Two posts carry the guide bars of a sliding carriage. Their tops need a beam across them, which is also the last stop if the upper bar fails: two hooks on the carriage then catch behind it.

Take x from the middle, y forward and z up. The posts have 50 × 50 mm pads, 20 mm thick and tapped M12 through the middle, centred at x = ±315, z = 730, with front faces at y = 100. The hooks' front faces are at y = 95, at x = ±105, and move 100 mm to either side with the carriage. The hooks' arms pass overhead with their undersides at z = 763. Below, the posts' knee plates reach up to z = 698 and the carriage's cheeks to z = 697.

In a failure the hooks pull forward with a steady 16 kN each. The carriage is in place before the beam, which then slides in from one side. Outdoor use, 20 a year.

The beam must be removable, because the hooks stand behind it. It is a 700 mm length of 60 × 60 × 4 mm S355 tube, sawn, drilled and painted. Against the pads it stays 5 mm clear of the hooks, and its top at z = 760 passes 3 mm under their arms. Its underside at z = 700 lies 2 mm over the knee plates and 3 mm over the cheeks.

With both hooks pulling, the moment is 16 kN × 210 mm = 3.4 kN m, and nearly the same with the carriage at one end. At 14.5 cm³ that is about 230 MPa. But the hooks strike after 5 mm of free travel, and even with no gap the sudden load would double that to 460 MPa, above the steel's 355. The beam then bends for good. Fully yielded it carries 17.6 cm³ × 355 MPa = 6.2 kN m, 1.8 times the steady moment, so it holds back the hooks' 32 kN with 59 kN. It gives 2.5 mm before it yields, and stops the hooks after a bend s, where 32 kN × (5 mm + s) = 59 kN × (s − 1.25 mm). That makes s about 9 mm: acceptable for a catch that works once.

At each post a 13.5 mm hole in the rear wall takes an M12 screw into the pad. A 20 mm hole opposite lets the screw's head and key in, so the screw clamps one wall and can't crush the tube.

The weak spot is that 4 mm wall under the screw's head, which may see a steady 21 kN. In the jerk the pull rises until the beam yields, at 21 kN × 6.2 / 3.4 = 38 kN, and the tube may be a quarter stronger than its nominal 355 MPa. The wall needs a pull test to 50 kN.

The model, in CadQuery:

```python
"""Tie beam, about its middle. Here z runs along it to the machine's right, x points forward and y up."""

import cadquery as cq

SIDES = (1, -1)  # right, left
CLEAR = {4: 4.5, 5: 5.5, 6: 6.6, 8: 9, 10: 11, 12: 13.5, 20: 21}
TUBE_W, TUBE_H, TUBE_WALL, TUBE_R = 60, 60, 4, 8
POST_X = 315
TIE_L = 700
TIE_ACCESS = 20


def hollow(w, h, wall, r, length):
    outside = cq.Workplane("XY").box(w, h, length).edges("|Z").fillet(r)
    inside = cq.Workplane("XY").box(w - 2 * wall, h - 2 * wall, length).edges("|Z").fillet(r - wall)
    return outside.cut(inside)


points = [(0, side * POST_X) for side in SIDES]

beam = (
    hollow(TUBE_W, TUBE_H, TUBE_WALL, TUBE_R, TIE_L)
    .copyWorkplane(cq.Workplane("YZ", origin=(-TUBE_W / 2, 0, 0)))
    .pushPoints(points)
    .circle(CLEAR[12] / 2)
    .cutBlind(TUBE_WALL)
    .copyWorkplane(cq.Workplane("YZ", origin=(TUBE_W / 2, 0, 0)))
    .pushPoints(points)
    .circle(TIE_ACCESS / 2)
    .cutBlind(-TUBE_WALL)  # lets the screw's head in
)

result = beam
```
